This is the floor that balls slide on under a launcher's feed rotor, which has 43 mm pockets on a 51 mm radius and a hollow centre, 19 mm in radius up to 47 mm high. From the rotor's axis and the sliding level: balls drop 51 mm to the rear and must miss a bracket that begins 69.9 mm back and 23 mm down. The rotor's gearmotor, 25 mm across and 59 mm long with a 7 mm nose and two M3 holes 17 mm apart, points up on the axis, where nothing may hang lower than 17 mm. Screws of 2.9 mm go down into the drum's wall at 70 mm radius, 65°, 125°, 235° and 295° from the front, 23 mm down, and into two side frames 31 mm either side, 0 and 30 mm back, 11 mm down; a 30 N lift passes between the two sets. The frames are 8 mm thick and their tops reach 24 mm forward. The motor's two leads, 1.4 mm thick, cross one frame and must keep clear of the balls. The hopper's neck, 76.6 mm in radius, must pass over it; 20,000 a year.

The motor is the awkward neighbour: 59 mm long, with 17 mm allowed below. So the floor rises into a dome inside the rotor's hollow. The motor's face sits 44 mm up and its tail hangs 15 mm down.

The piece is one ABS moulding, 76.2 mm in radius, with a 2 mm floor and a 12 mm skirt. The drop hole is 44 mm wide, drawn out 4 mm forward. Its rear edge lies 73 mm back, so a ball could strike the bracket; a fin 19 mm deep leans in to 69.5 mm and turns it forward.

Screw wells reach down to each seat. Ribs 7.5 mm deep, 1 mm of it within the floor, and 1.5 mm thick join wall screws to frame screws. If one rib bore its quarter of the lift alone, 7.5 N × 44 mm / 14 mm³ = 24 MPa, which ABS stands; the floor helps. Two small notched horns lead the frames under their screws, and a comb over one frame holds the motor's leads.

The part in CadQuery (millimetres):

```python
"""Deck. The floor under the rotor, with the drop hole, and a dome that the gearmotor hangs in. Its ribs tie the pads in the drum's wall (the shell) to the side frames (the cheeks)"""

import cadquery as cq
from math import atan2, cos, degrees, dist, radians, sin, tan

DRAFT = 0.5
WALL = 2
CLEAR_D = 3.4
DRUM_Z = 157
PORT_Z = 80
PAD_ANGLES, PAD_CIRCLE, PAD_Z = (65, 125, 235, 295), 70, 124
DECK_Z, DECK_R, DECK_SKIRT, DOME_R, DOME_H, DOME_TOP = 304, 76.2, 12, 13.5, 44, 2.5
DECK_TIES, DECK_RIB, HORN_Y = (0, 30), 7.5, -14  # the deck is screwed to each cheek's top this far back, and so holds the shell down on the drum's floor
POCKET_CIRCLE = 51
DROP_D = 44
DROP_RELIEF = 4
FIN_H, FIN_LEAN = 19, 3.5  # a fin behind the drop hole turns each ball toward the wheels, clear of the bracket
PIVOT = (0, -82, DRUM_Z + PORT_Z)
CHEEK_X = 27
CHEEK_RIM = 8
CHEEK_TOP = 56
MOTOR_HOLES = 8.5
GEARBOX_NOSE_D = 7
MOTOR_LEAD = 1.4
FEED_COMB = (-31, 14)
FRONT = "XZ"  # looks forward, along -Y
SIDE = "YZ"  # looks sideways, along +X


def around(radius, angle):
    """The place at that angle, anticlockwise from the front."""
    return radius * sin(radians(angle)), -radius * cos(radians(angle))


def polar(radius, angle):
    return radius * cos(radians(angle)), radius * sin(radians(angle))


def heading(a, b):
    return degrees(atan2(b[1] - a[1], b[0] - a[0]))


def up(x=0, y=0, z=0):
    return cq.Plane(origin=(x, y, z), xDir=(1, 0, 0), normal=(0, 0, 1))


def down(x=0, y=0, z=0):
    return cq.Plane(origin=(x, y, z), xDir=(1, 0, 0), normal=(0, 0, -1))


def turn(points, on):
    """Revolves an outline of (radius, height) about the normal of a plane."""
    half = cq.Plane(origin=on.origin, xDir=on.xDir, normal=on.yDir * -1)
    return cq.Workplane(half).polyline(points).close().revolve(360, (0, 0, 0), (0, 1, 0))


def pin(on, d, h):
    """A round boss or cored hole that narrows from the plane."""
    return turn([(0, 0), (d / 2, 0), (d / 2 - h * tan(radians(DRAFT)), h), (0, h)], on)


def hole(on, d, depth, lead=0.3):
    """The cutter for a straight hole from the plane, with a lead-in."""
    return turn([(0, 0), (d / 2 + lead, 0), *([(d / 2, lead)] if lead else []), (d / 2, depth), (0, depth)], on)


def drafted(on, length, width, h, at=(0, 0)):
    """A rectangle, set on a plane and extruded so that it narrows."""
    return cq.Workplane(on).center(*at).rect(length, width).extrude(h, taper=DRAFT)


def deck_ties():
    """Over the cheeks, in the order of the shell's pads."""
    x, (fore, aft) = CHEEK_X + CHEEK_RIM / 2, DECK_TIES
    return [(x, fore), (x, aft), (-x, aft), (-x, fore)]


def deck_screws():
    """Each screw's place, and how far under the deck's top its well stands."""
    return [(at, DECK_Z - PIVOT[2] - CHEEK_TOP) for at in deck_ties()] + [(around(PAD_CIRCLE, angle), DECK_Z - DRUM_Z - PAD_Z) for angle in PAD_ANGLES]


def deck_well(at, depth, off):
    return pin(down(*at), 2 * (5.4 - off), depth - off * 1.2)


def drop_fin():
    """From the side; its front edge leans in under the drop hole."""
    back = POCKET_CIRCLE + DROP_D / 2
    return [(back, -1), (back - FIN_LEAN, -FIN_H), (back - FIN_LEAN + 3, -FIN_H), (DECK_R - 1, -DECK_SKIRT), (DECK_R - 1, -1)]


deck = turn([(0, DOME_H), (DOME_R, DOME_H), (DOME_R + 0.8, -WALL), (DECK_R - WALL - 0.2, -WALL), (DECK_R - WALL, -DECK_SKIRT), (DECK_R, -DECK_SKIRT), (DECK_R - 0.2, 0), (DOME_R + WALL + 0.8, 0),
             (DOME_R + WALL, DOME_H + DOME_TOP), (0, DOME_H + DOME_TOP)], up())
deck = deck.edges(cq.selectors.BoxSelector((-1, -1, -1), (1, 1, 1))).fillet(1)
deck = deck.edges(">Z").fillet(1.5)

for tie, angle in zip(deck_ties(), PAD_ANGLES):
    for end in (polar(DOME_R + 1.5, heading((0, 0), tie)), around(PAD_CIRCLE, angle)):
        middle = ((tie[0] + end[0]) / 2, (tie[1] + end[1]) / 2, -1)
        along = (end[0] - tie[0], end[1] - tie[1], 0)
        deck = deck.union(drafted(cq.Plane(origin=middle, xDir=along, normal=(0, 0, -1)), dist(tie, end), 1.5, DECK_RIB))

below = cq.Workplane("XY").box(200, 200, 60, centered=(True, True, False)).translate((0, 0, -61))
for at, depth in deck_screws():
    deck = deck.union(deck_well(at, depth, 0).intersect(below))
    deck = deck.cut(deck_well(at, depth, 1.7))
    deck = deck.cut(hole(up(*at, -depth), CLEAR_D, 3, 0))

# leads a cheek's top under its screws
rest, out = PIVOT[2] + CHEEK_TOP + 0.3 - DECK_Z, CHEEK_X + CHEEK_RIM + 0.25
notch = (
    cq.Workplane(FRONT)
    .workplane(offset=-HORN_Y)
    .polyline([(0, rest), (0, rest - 5), (out + 2, rest - 5), (out + 0.05, rest - 2.4), (out, rest)])
    .close()
    .extrude(2, both=True)
)
horn = drafted(down(z=-1), 24, 1.8, 14, at=(CHEEK_X + 11, -HORN_Y)).cut(notch)
deck = deck.union(horn).union(horn.mirror(SIDE))

fin = cq.Workplane(SIDE).polyline(drop_fin()).close().extrude(WALL, both=True)
fin = fin.intersect(drafted(down(), WALL, 30, FIN_H, at=(0, -DECK_R)))
deck = deck.union(fin)

# two fins that leads are pressed between
for side in (-1, 1):
    deck = deck.union(drafted(down(*FEED_COMB, -1), 5, 1.6, 8, at=(0, side * (MOTOR_LEAD / 2 + 0.8))))

for back in (0, DROP_RELIEF):
    deck = deck.cut(hole(down(0, POCKET_CIRCLE - back), DROP_D, WALL, 0.8))

# the motor's face: its pilot and two M3 screws, 17 apart
deck = deck.cut(hole(up(z=DOME_H), GEARBOX_NOSE_D + 0.2, DOME_TOP))
for side in (-1, 1):
    deck = deck.cut(hole(up(y=side * MOTOR_HOLES, z=DOME_H), CLEAR_D, DOME_TOP, 0))

result = deck
```
